- Carries camera and lens as one unit, and slides in a rail to balance them on a tilting cradle.
- Datum: the lens mount's face and the lens axis.
- Camera base: 45 mm below the axis, 1/4-20 UNC threads at 75 and 135 mm behind the mount, 5.5 mm deep.
- Lens: a support boss with an M5 thread, 110 mm ahead and 45 mm below the axis. It must stay held if the lens mount unlocks.
- Rail: a 50 x 25 mm tube with 3 mm walls, its top 53 mm below the axis and slit 37 mm wide. It starts about 5 mm ahead of the mount.
- Clamping: two M5 screws come up through slots in the rail's floor, 45 and 165 mm behind the mount, through spacers 15.5 mm long that stand on that floor. The slots let the slide go 5 mm forward and 20 mm back.
- Load: 80 N in any direction, including along the rail. It must not drop out before it is screwed down.
- Ten a year.

Milled from one 6061-T6 plate, 14.5 mm deep in all: 8 mm above the rail fills the height to the camera's base, and a 6.5 mm tongue reaches down to the spacers.

The tongue is 43 mm wide under a 36.6 mm neck, so the rail's lips hold it by 3 mm on each side even with no screws in. They don't stop it from running out of the rail's open ends, so it can still drop out before it is screwed down, and that need is missed. The cradle's lower bar crosses inside the rail, 90 to 120 mm behind the mount and 3.5 mm under the tongue, and can stop the slide both ways. Add a 5 mm pin under the tongue, 60 mm behind the mount, and a spring-steel catch whose free end snaps down behind the bar, 126 mm behind the mount. Both reach 6 mm down and sit 15 mm off the middle, clear of the spacers; a rod through the holes in the rail's side lifts the catch again. Without them, keep the rail level and a hand on the camera until the first M5 screw is in. Side play is 0.2 mm each way. Both flanks are cut from one zero so that the camera points straight.

A 30 mm wide nose runs forward to the lens boss, whose screw is the second hold. With 40 N on the nose at 105 mm, the 12 mm of width left beside its two slots sees about 10 MPa.

Camera and lens screws sit in 11 mm counterbores that leave 5 mm of plate. The heads stay inside the slide, and the camera screws stand 4.5 mm proud, short of the socket's 5.5 mm.

CAD program (build123d, mm):

```python
"""Camera slide. Carries camera and lens as one; the screw in its nose is a second hold beside the bayonet.

x counts backward from the lens mount's face; z = 0 is the rail's top, 53 mm below the lens axis.
"""

from build123d import *

CLEAR = {3: 3.4, 4: 4.5, 5: 5.5, 6: 6.6}
LENS_FOOT = (110, 45)  # the tapped support boss on the lens's fixed barrel: ahead of the mount, under the axis
RAIL = (50, 25)
RAIL_WALL = 3
RAIL_MOUTH = 37
SLIDE_T = 8
SLIDE_TONGUE = 6.5
SLIDE_PLAY = 0.4
SLIDE_X = (25, 180)
SLIDE_SCREWS = (45, 165)
CAMERA_SCREWS = (75, 135)
CAMERA_SEAT = 3
SLIDE_NOSE, NOSE_WINDOWS = (-118, 30), (-72, -18)  # reaches under the lens: its end and its width
Z = Vector(0, 0, 1)
ON = (Align.CENTER, Align.CENTER, Align.MIN)
UNDER = (Align.CENTER, Align.CENTER, Align.MAX)


def facing(point, way):
    return Plane(origin=point, z_dir=way).location


def pegs(points, d, length, way=Z, mode=Mode.ADD):
    with Locations(*[facing(p, way) for p in points]):
        Cylinder(d / 2, length, align=ON, mode=mode)


def holes(points, d, depth, way=-Z):
    pegs(points, d, depth, way, Mode.SUBTRACT)


(tip, nose), (front, back) = SLIDE_NOSE, SLIDE_X
with BuildPart() as slide:
    with BuildSketch(Plane.XY.offset(-SLIDE_TONGUE)) as plan:
        half = [(tip, nose / 2), (front - 20, nose / 2), (front, RAIL[0] / 2), (back, RAIL[0] / 2)]
        Polygon(*[(x, -y) for x, y in half], *half[::-1], align=None)
        fillet([v for v in plan.vertices() if v.X < front], 7)
        with Locations(((front + back) / 2, 0)):
            RectangleRounded(40, 28, 7, mode=Mode.SUBTRACT)
        with Locations(*[(x, 0) for x in NOSE_WINDOWS]):
            SlotOverall(48, nose - 12, mode=Mode.SUBTRACT)
    extrude(amount=SLIDE_TONGUE + SLIDE_T)
    for wide, deep in ((RAIL[0] - 2 * RAIL_WALL - 1, SLIDE_TONGUE), (RAIL_MOUTH - SLIDE_PLAY, RAIL_WALL + SLIDE_PLAY)):  # the tongue, and its grooves for the rail's lips
        with GridLocations(0, wide + 10, 1, 2):
            Box(2 * back, 10, deep, align=UNDER, mode=Mode.SUBTRACT)
    holes([(x, 0, SLIDE_T) for x in SLIDE_SCREWS], 5, SLIDE_T + SLIDE_TONGUE)
    holes([(x, 0, SLIDE_T) for x in CAMERA_SCREWS], 6.8, SLIDE_T + SLIDE_TONGUE)  # 1/4-20 UNC tripod screws, ISO 1222
    holes([(-LENS_FOOT[0], 0, SLIDE_T)], CLEAR[5], SLIDE_T + SLIDE_TONGUE)
    holes([(x, 0, CAMERA_SEAT) for x in (-LENS_FOOT[0], *CAMERA_SCREWS)], 11, CAMERA_SEAT + SLIDE_TONGUE)

result = slide.part
```
